Two of a small quadcopter's four rotors turn anticlockwise seen from above. Design their blade, two to a rotor, which must swing on its pivot so that the craft can be packed.

The pivot is a post 3.6 mm across, 6.5 mm from the rotor's axis, between the motor's flat end face (18 mm across) and a bar 2.5 mm above it. The blade passes over that face when it swings, and mustn't rub. The next rotor's axis is 163 mm away and sweeps the same circle; keep at least 10 mm between the two.

A pair gives 1.5 N at 12,000 rpm, the top speed. The other two rotors turn clockwise with mirrored blades on the same posts, so an owner has to be able to tell the two apart. Expect grass, hedges and 0 to 40 °C. Annual need: 400,000.

At 12,000 rpm the pull on the root outweighs the lift. About 0.8 g with its centre 36 mm from the rotor's axis makes some 45 N. The root is a disc 6.8 mm across and 2.2 mm thick with a 3.8 mm hole, and beside the hole it has 3.0 x 2.2 = 6.6 mm², so 7 MPa. Moulded nylon carries that and bends in a hedge where a stiffer plastic would snap.

The disc leaves 0.3 mm of end play, so the blade swings freely and the spin flings it out. The tip lies 64.5 mm from the pivot, which makes a 142 mm rotor and leaves about 21 mm to its neighbour.

The chord grows to almost 17 mm between 24 and 35 mm from the pivot. Pitch falls from about 15° at 24 mm to 8° near the tip, which moves faster. The section is cambered, about 1 mm thick, with a 0.35 mm trailing edge that can still be filled. All of it stays above the motor's face. A raised 2 mm dot on top marks this hand.

The model, in CadQuery:

```python
"""Blade B, modelled upside down: the motor's end face is at z = 0, and the blade lies above it, toward -z."""

import math
import cadquery as cq

SIDES = (1, -1)
BLADE_ROOT_D = 6.8
BLADE_ROOT_T = 2.2
BLADE_PLAY = 0.15
HUB_POST_D = 3.6
BLADE = [  # station, leading edge, trailing edge, rise of the leading edge, thickness
    (2.2, 2.2, -2.2, 0.2, 1.7), (5, 2.9, -3.1, 0.6, 1.55), (9, 4.6, -5.3, 2.1, 1.35), (15, 6.3, -8, 3.8, 1.2), (24, 6.9, -9.8, 4.4, 1.1), (35, 6.6, -10, 3.7, 1),
    (46, 5.7, -8.7, 2.6, 0.95), (54.5, 4.6, -6.7, 1.7, 0.9), (59.5, 3.8, -5.2, 1.2, 0.85), (62.3, 3.1, -4.1, 0.9, 0.75), (63.8, 2.1, -2.9, 0.6, 0.6), (64.5, 0.6, -1.3, 0.25, 0.4)]
AEROFOIL = [(0.03, 0.42), (0.12, 0.8), (0.32, 1), (0.6, 0.88), (0.85, 0.54), (1, 0)]  # share of the chord, and of the swell between edge and crest
BLADE_EDGE = 0.35
BLADE_CAMBER = 0.035
BLADE_CONE = 3
DOT_D = 2
DOT_H = 0.4
BLADE_DOT = 15


def dotted(part, x, y, z):
    """The piece with a raised dot on its top, whose surface lies at z there."""
    height, draft = 2 * DOT_H, 0.1
    dot = cq.Solid.makeCone(DOT_D / 2 + draft * height, DOT_D / 2, height, cq.Vector(x, y, z + DOT_H), cq.Vector(0, 0, -1))
    return part.union(cq.Workplane(obj=dot))


def faired(rows, steps=3):
    """The table with more rows between its own, each column on a spline."""
    count = len(rows) - 1
    curves = [cq.Edge.makeSpline([cq.Vector(k, value, 0) for k, value in enumerate(column)], parameters=list(range(count + 1))) for column in zip(*rows)]
    return [[curve.positionAt(k / steps, mode="parameter").y for curve in curves] for k in range(count * steps + 1)]


def camber_point(share, station, lead, trail, rise, thickness):
    """The middle of the section at that share of its chord; the trailing edge stays just clear of the motor's end face, and the blade is coned toward its tip."""
    low = -BLADE_PLAY - thickness / 2 - BLADE_CONE * (station / BLADE[-1][0]) ** 2
    arch = 4 * share * (1 - share) * BLADE_CAMBER * (lead - trail) * (station - BLADE[0][0]) / station
    return cq.Vector(station, lead + (trail - lead) * share, low - rise * (1 - share) - arch)


def blade_section(*row):
    """A cambered aerofoil with a round nose and a fine trailing edge."""
    sides = [[camber_point(share, *row) + cq.Vector(0, 0, way * (swell * row[-1] + (1 - swell) * share * BLADE_EDGE) / 2) for share, swell in AEROFOIL] for way in SIDES]
    points, runs = [*sides[0][::-1], camber_point(0, *row), *sides[1]], [math.sqrt(share) for share, _ in AEROFOIL]
    skin = cq.Edge.makeSpline(points, parameters=[*(-run for run in runs[::-1]), 0, *runs])
    return cq.Wire.assembleEdges([skin, cq.Edge.makeLine(points[-1], points[0])])


def blade_part():
    """Its pivot on z, its leading edge toward +y."""
    root = (
        cq.Workplane("XY", origin=(0, 0, -BLADE_PLAY))
        .circle(BLADE_ROOT_D / 2)
        .circle((HUB_POST_D + 0.2) / 2)
        .extrude(-BLADE_ROOT_T)
        .faces("<Z")
        .edges(cq.selectors.RadiusNthSelector(0))
        .chamfer(0.3)
    )
    blade = cq.Solid.makeLoft([blade_section(*row) for row in faired(BLADE)])
    return cq.Workplane(obj=blade).union(root)


row = next(row for row in BLADE if row[0] == BLADE_DOT)
dot_place = camber_point(AEROFOIL[2][0], *row) - cq.Vector(0, 0, row[-1] / 2)

result = dotted(blade_part(), *dot_place.toTuple()).mirror("XZ")
```
